A bench instrument needs a right-hand side wall that leaves its lamp compartment free to open. Datum: x right from the middle, y back from the front edge, z up from the bench, in mm.

- It stands on the tray's rim at z 39, whose side is at x 225, and meets the dark top at x 165.
- Beside the front, at y 30 to 32, a lip of the tray stands up to z 46.8 from x 165 to 174.5 and falls to the rim at x 182. The wall's lower edge steps over it, level with the front panel's lower edge at z 47.5.
- From below, 4.2 mm tapping screws come through 3 mm of tray at x 188, y 85 and x 204, y 468.
- Two tabs of the top cover bear at x 165, at y 140 (z about 197) and y 265 (z about 211). Their 2.9 mm tapping screws point outward.
- A removable lamp cover fills everything behind y 301 and above z 82. An M4 x 8 screw holds it at y 401, z 88; its wall there is 1.8 mm thick, with the inner face at x 221.4. Users undo this screw often.
- Flame class V-0. The instrument is not lifted by this wall.
- 3,000 a year.

The lamp cover's opening leaves an L: full height in front, and a strip from z 39 to 82 behind. I mould it in PC-ABS V0 with a 3 mm wall. The mould opens sideways. The side leans in by 0.7°.

The two screws from below enter upright 8.4 mm bosses, 12 mm high, each tied to the side wall by a rib. Their 3.4 mm holes lie across the mould's opening direction and need slides. The bosses for the top cover's tabs point along it and need none.

The lamp cover's screw sits above the edge of the opening, so a tongue rises from the strip to z 96. Behind it a 10.5 mm boss has a 5.6 mm hole, 7 mm deep, for a threaded metal insert. A thread cut in the plastic would wear with repeated use. A usual M4 insert, set with heat, needs 5.6 mm and some 2 mm of plastic around it. A 5 mm hole would be 0.6 mm too small. The boss narrows inward: at its thin end it leaves 2.2 mm around the hole, where a 9.5 mm boss would leave only 1.7 mm. If the insert's maker gives another size, the hole takes that before the mould is made.

The part in CadQuery (millimetres):

```python
"""Right shell."""

import math
import cadquery as cq

HALF_W, DEPTH, WALL, DRAFT = 225, 501, 3, 0.6
RIGHT = 165
CHIN_Z = 47.5
LEAN = 4
RIM_Z = 39
ARCH_Y = (-25, 50, 125, 200, 300, 400, 510)  # each row below is an x, then the heights at these depths
EDGE = (146, 181, 209, 223, 228.5, 229.5, 225)  # where dark meets white
SHOULDER = [(164, *EDGE), (180, 131, 166, 193, 206, 213, 217, 216), (203, 115, 148, 176, 191, 200, 206, 207), (227, 100, 131, 160, 176, 188, 196, 199)]
FLANK = [(150, 10.5), (HALF_W, 53.5), (HALF_W, 520), (150, 520)]
FLANK_R = 24
SIDE_LEAN = 0.7
HATCH_Y = 301
HATCH_Z = 82
HATCH_SCREW = (401, 88)
PILOT, BOSS, BIG_PILOT, BIG_BOSS, LUG_H = 2.3, 6.5, 3.4, 8.4, 12
LUGS = [(188, 85), (204, 468)]
TABS = (140, 265)
TAB_DROP = 16


def tan(angle):
    return math.tan(math.radians(angle))


X, Z = cq.Vector(1, 0, 0), cq.Vector(0, 0, 1)


def peg(at, way, d, length, draft):
    """A round boss or hole that narrows along its way by the draft."""
    return cq.Solid.makeCone(d / 2, d / 2 - length * tan(draft), length, cq.Vector(at), way)


def skin(rows, drop=0):
    """All between the arched surface through the rows and the ground."""
    wires = []
    for x, *heights in rows:
        arch = [(y, z - drop) for y, z in zip(ARCH_Y, heights)]
        wires.append(
            cq.Workplane("YZ", origin=(x, 0, 0))
            .spline(arch, parameters=ARCH_Y)
            .lineTo(ARCH_Y[-1], 0)
            .lineTo(ARCH_Y[0], 0)
            .close()
            .val()
        )
    return cq.Solid.makeLoft(wires)


def tab_z(y):
    arch = [cq.Vector(0, v, z - TAB_DROP) for v, z in zip(ARCH_Y, EDGE)]
    return cq.Edge.makeSpline(arch, parameters=ARCH_Y).positionAt(y, mode="parameter").z


def flank(inset=0):
    """The body of the white side."""
    lean = cq.Vector(-tan(SIDE_LEAN), -tan(LEAN), 1)
    profile = cq.Wire.makePolygon([cq.Vector(x, y, RIM_Z) for x, y in FLANK], close=True)
    profile = profile.fillet2D(FLANK_R, cq.Workplane(obj=profile).vertices(">>Y[1]").vals())
    if inset:
        profile = profile.offset2D(-inset)[0]
    column = cq.Solid.extrudeLinear(profile.translate(lean * -15), [], lean * 220)
    body = cq.Workplane(obj=column).intersect(skin(SHOULDER, inset * 1.3))
    if not inset:
        body = (
            body.edges()
            .filter(lambda e: e.BoundingBox().zmin > 100 and e.Center().x > RIGHT + 10 and e.Center().y < 490)
            .fillet(3)
        )
    return body


def side_x(z):
    return HALF_W - (z - RIM_Z) * tan(SIDE_LEAN)


# the limits of the shell, with draft toward the outside
zone_y, zone_z = DEPTH + 20, 260 - RIM_Z
zone = (
    cq.Workplane("YZ", origin=(RIGHT + 0.5, (DEPTH - 20) / 2, (RIM_Z + 260) / 2))
    .rect(zone_y, zone_z)
    .workplane(offset=62)
    .rect(zone_y - 1.3, zone_z)
    .loft(ruled=True)
)
shell = flank().cut(flank(WALL)).intersect(zone)

# bosses that the top cover's tabs are screwed to
boss_limit, pilot_limit = flank(WALL / 2), flank(WALL - 0.5)
for y in TABS:
    at = (RIGHT, y, tab_z(y))
    shell = shell.union(cq.Workplane(obj=peg(at, X, BOSS, 30, -1)).intersect(boss_limit))
    shell = shell.cut(cq.Workplane(obj=peg(at, X, PILOT, 22, 0.5)).intersect(pilot_limit))

# the step in the shell's lower edge beside the front
chin = (
    cq.Workplane("XZ")
    .polyline([(160, 30), (192, 30), (175.5, CHIN_Z), (160, CHIN_Z + 0.4)])
    .close()
    .extrude(-40)
)
shell = shell.cut(chin)

# lugs on the rim, each with a rib to the wall
wall = HALF_W - 2
spread = 2 * (LUG_H - 1) * tan(1)
for x, y in LUGS:
    rib = (
        cq.Workplane("XY", origin=((wall + x) / 2, y, RIM_Z + 1))
        .rect(wall - x, 2)
        .workplane(offset=LUG_H - 1)
        .rect(wall - x + spread, 2 + spread)
        .loft(ruled=True)
    )
    shell = (
        shell.union(peg((x, y, RIM_Z), Z, BIG_BOSS, LUG_H, -1))
        .union(rib)
        .cut(peg((x, y, RIM_Z), Z, BIG_PILOT, LUG_H, 0.5))
    )

# hatch opening, wider toward the outside
grow = 70 * tan(DRAFT)
hatch_opening = (
    cq.Workplane("YZ", origin=(160, HATCH_Y - 0.1 + 200, HATCH_Z - 0.1 + 200))
    .placeSketch(
        cq.Sketch().rect(400, 400).vertices().fillet(3),
        cq.Sketch()
        .rect(400 + 2 * grow, 400 + 2 * grow)
        .vertices()
        .fillet(3 + grow)
        .moved(cq.Location(cq.Vector(0, 0, 70))),
    )
    .loft(ruled=True)
)
shell = shell.cut(hatch_opening)

# seat of the lamp cover's screw
HATCH_SEAT = cq.Plane(
    origin=(side_x(HATCH_SCREW[1]) - WALL, *HATCH_SCREW),
    xDir=(0, 1, 0),
    normal=(1, 0, tan(SIDE_LEAN)),
)
seat = (
    cq.Workplane(HATCH_SEAT)
    .placeSketch(
        cq.Sketch()
        .polygon([(-9, -10), (9, -10), (8.7, 8), (-8.7, 8), (-9, -10)])
        .vertices(">Y")
        .fillet(5)
    )
    .extrude(-2.5)
)
key = cq.Workplane(HATCH_SEAT).moveTo(0, -8.25).rect(16, 2.5).extrude(1)

result = (
    shell.union(seat)
    .union(key)
    .union(peg(HATCH_SEAT.origin, HATCH_SEAT.zDir * -1, 10.5, 7, 2))
    .cut(cq.Workplane(HATCH_SEAT).circle(2.8).extrude(-7))  # for a heat-set insert
)
```
